This plate closes the top of a mobile robot's cabinet frame and carries the arm. One per robot, 150 a year.

Datum: wheel axis at x = 0, centre line y = 0. A 10 mm deck lies on top. Below, welded to the plate, run 30 mm square tubes: two across at x = ±175, two lengthwise at y = ±183 between them.

The arm's foot, 172 across, stands at x = -188. Its four M8 bolts sit on a 145 circle at 45 degrees, and threaded blocks 25 square go under the plate there. Peak moment is 204 N m, in any direction.

The deck's M6 screws are at (0, ±213), (±246, ±212.5), (375.5, ±122) and (-344, ±126). All but the first two reach 4 mm below the plate, where their ends pin the cleats, small steel angles on the insides of the covers. The deck's edge is the cover outline; stay 3.5 mm inside it, also round the control recess at the tail.

From above, a socket must reach bolts at (±210, ±172) in the cabinet floor. The arm's cable drops through a 38 hole at (-206, -135).

The arm's moment sets the thickness. Across a bolt spacing of 102.5 mm, 204 N m puts about 1 kN on each bolt. The rear pair stands 49 mm behind the cross tube's edge, so the plate there bends with 2 x 995 x 49 = 97.5 N m. Over the 184 mm left between the rear windows, 6 mm of steel sees about 88 MPa, without counting the deck's help. Along the diagonal one bolt takes 1.4 kN, and about 100 mm of width carries it at some 115 MPa. S235 carries that and welds to the tubes.

It is one laser-cut plate, drilled and tapped in a jig. Four windows with R18 corners save weight and give access. The front one and the two at the rear corners leave at least 12 mm round the centres of the floor bolts. The rear window on the cable's side reaches x = -187, ten further than its partner, to clear the cable hole.

The ten deck screws get M6 threads in the plate itself. The foot's bolts pass through 9 mm holes to the blocks. A 6 mm thread in S235 would bear their 1.4 kN, but it strips at about 22 kN, and an M8 of class 12.9 is tightened to some 27 kN.

The model, in FreeCAD:

```python
"""Top frame. z is the height above the ground; the plate lies from 586 to 592."""

import math
import FreeCAD as App
import Part
from FreeCAD import Vector

NOSE_R, TAIL_X, HALF_WIDTH = 420, -380, 280  # turning circle 840, length 800, width 560
SIDE_R, CORNER_R, TAIL_R = 2150, 50, 150
SEAM_X = 300
WALL = 3
PLATE_INSET = WALL + 0.5
DECK_Z = 602
DECK_T = 10
SCOOP_Y = 270
NICHE_X = -308
NICHE_Y = 100
NICHE_DRAFT = 8
TOP_FRAME_T = 6
TOP_FRAME_Z = DECK_Z - DECK_T - TOP_FRAME_T
HOOP_X = 175
TOP_CLEAT_HOLES = {"nose": 22, "tail": 33, "side": 50}
CLEAT_X, CLEAT_NOSE_ANGLE, CLEAT_TAIL_Y = 252, 18, 126
ARM_X, DECK_SCREW_Y = -188, 213
FOOT_PCD = 145
CLEAR = {2: 2.4, 2.5: 2.9, 3: 3.4, 4: 4.5, 5: 5.5, 6: 6.6, 8: 9}
SIGNS = (-1, 1)


def polar(r, angle):
    return r * math.cos(math.radians(angle)), r * math.sin(math.radians(angle))


def circle_of(pcd, count, start=0):
    return [polar(pcd / 2, start + 360 * k / count) for k in range(count)]


def holes(points, d):
    """Cylinders for the holes through the plate."""
    return [Part.makeCylinder(d / 2, TOP_FRAME_T, Vector(x, y, TOP_FRAME_Z)) for x, y in points]


def arc(centre, r, start, end):
    """The short arc about a centre, between two directions."""
    u, v = Vector(start).normalize(), Vector(end).normalize()
    middle = (u + v).normalize()
    return Part.Arc(centre + u * r, centre + middle * r, centre + v * r).toShape()


def upright_edges(shape):
    return [e for e in shape.Edges if e.BoundBox.ZLength > TOP_FRAME_T / 2]


def plan(inset=0):
    """The outline of base and cabinet, or a line inside it."""
    nose_r, side_r = NOSE_R - inset, SIDE_R - inset
    corner_r, tail_r = CORNER_R - inset, TAIL_R - inset
    tail_x, side_y = TAIL_X + inset, HALF_WIDTH - SIDE_R
    # centres of the corner and tail roundings
    a, b = nose_r - corner_r, side_r - corner_r
    corner_y = (a ** 2 + side_y ** 2 - b ** 2) / (2 * side_y)
    corner_x = math.sqrt(a ** 2 - corner_y ** 2)
    tail_y = math.sqrt((nose_r - tail_r) ** 2 - (tail_x + tail_r) ** 2)

    origin = Vector(0, 0, 0)
    nose_arc = arc(origin, nose_r, Vector(corner_x, -corner_y, 0), Vector(corner_x, corner_y, 0))
    tail_line = Part.LineSegment(Vector(tail_x, tail_y, 0), Vector(tail_x, -tail_y, 0)).toShape()
    flanks = []  # each from the nose to the tail
    for s in SIGNS:
        side = Vector(0, s * side_y, 0)
        front, back = Vector(corner_x, s * corner_y, 0), Vector(-corner_x, s * corner_y, 0)
        tail = Vector(tail_x + tail_r, s * tail_y, 0)
        flanks.append([
            arc(front, corner_r, front, front - side),
            arc(side, side_r, front - side, back - side),
            arc(back, corner_r, back - side, back),
            arc(origin, nose_r, back, tail),
            arc(tail, tail_r, tail, Vector(-1, 0, 0))])
    right, left = flanks
    return Part.Face(Part.Wire([nose_arc] + left + [tail_line] + right[::-1]))


def on_side(x, inset=0):
    """A point on the bulge of the +y side."""
    r = SIDE_R - inset
    return r * x / SIDE_R, HALF_WIDTH - SIDE_R + r * math.sqrt(1 - (x / SIDE_R) ** 2)


def on_nose(angle, inset):
    return polar(NOSE_R - inset, angle)


CLEAT_SPOTS = {  # over the top cleats, on the inside of each cover
    "side": [(turn * x, turn * y) for turn in SIGNS
             for x, y in [on_side(s * CLEAT_X, WALL + 0.03 + TOP_CLEAT_HOLES["side"]) for s in SIGNS]],
    "nose": [on_nose(s * CLEAT_NOSE_ANGLE, WALL + 0.13 + TOP_CLEAT_HOLES["nose"]) for s in SIGNS],
    "tail": [(TAIL_X + WALL + TOP_CLEAT_HOLES["tail"], s * CLEAT_TAIL_Y) for s in SIGNS]}
PIN_POINTS = [spot for spots in CLEAT_SPOTS.values() for spot in spots]  # deck screws over the top cleats
DECK_POINTS = [(0, s * DECK_SCREW_Y) for s in SIGNS]
FOOT_POINTS = [(ARM_X + x, y) for x, y in circle_of(FOOT_PCD, 4, 45)]


def deck_plate(inset=0):
    plate = plan(inset).translated(Vector(0, 0, TOP_FRAME_Z)).extrude(Vector(0, 0, TOP_FRAME_T))
    half = SCOOP_Y - inset
    plate = plate.common(Part.makeBox(3 * NOSE_R, 2 * half, TOP_FRAME_T, Vector(-1.5 * NOSE_R, -half, TOP_FRAME_Z)))
    near, x = NICHE_Y + 1.2 * inset, NICHE_X + 1.3 * inset
    far = near + 100 * math.tan(math.radians(NICHE_DRAFT))
    points = [(x - 100, -far), (x, -near), (x, near), (x - 100, far), (x - 100, -far)]
    niche = Part.Face(Part.makePolygon([Vector(px, py, TOP_FRAME_Z) for px, py in points]))
    plate = plate.cut(niche.extrude(Vector(0, 0, TOP_FRAME_T))).removeSplitter()
    corners = [e for e in upright_edges(plate)
               if e.CenterOfMass.x < -SEAM_X and abs(e.CenterOfMass.y) < NICHE_Y + 25]
    return plate.makeFillet(7, corners)


windows = []
for x0, x1, y0, y1 in ((-105, HOOP_X - 22, -160, 160), (HOOP_X + 22, 345, -188, 188), (-290, -HOOP_X - 22, 92, 188), (-290, -HOOP_X - 12, -188, -92)):
    window = Part.makeBox(x1 - x0, y1 - y0, TOP_FRAME_T, Vector(x0, y0, TOP_FRAME_Z))
    windows.append(window.makeFillet(18, upright_edges(window)))

part = deck_plate(PLATE_INSET)
part = part.cut(windows)
part = part.cut(holes(DECK_POINTS + PIN_POINTS, 6))
part = part.cut(holes(FOOT_POINTS, CLEAR[8]))

result = part.removeSplitter()
Part.show(result)
```
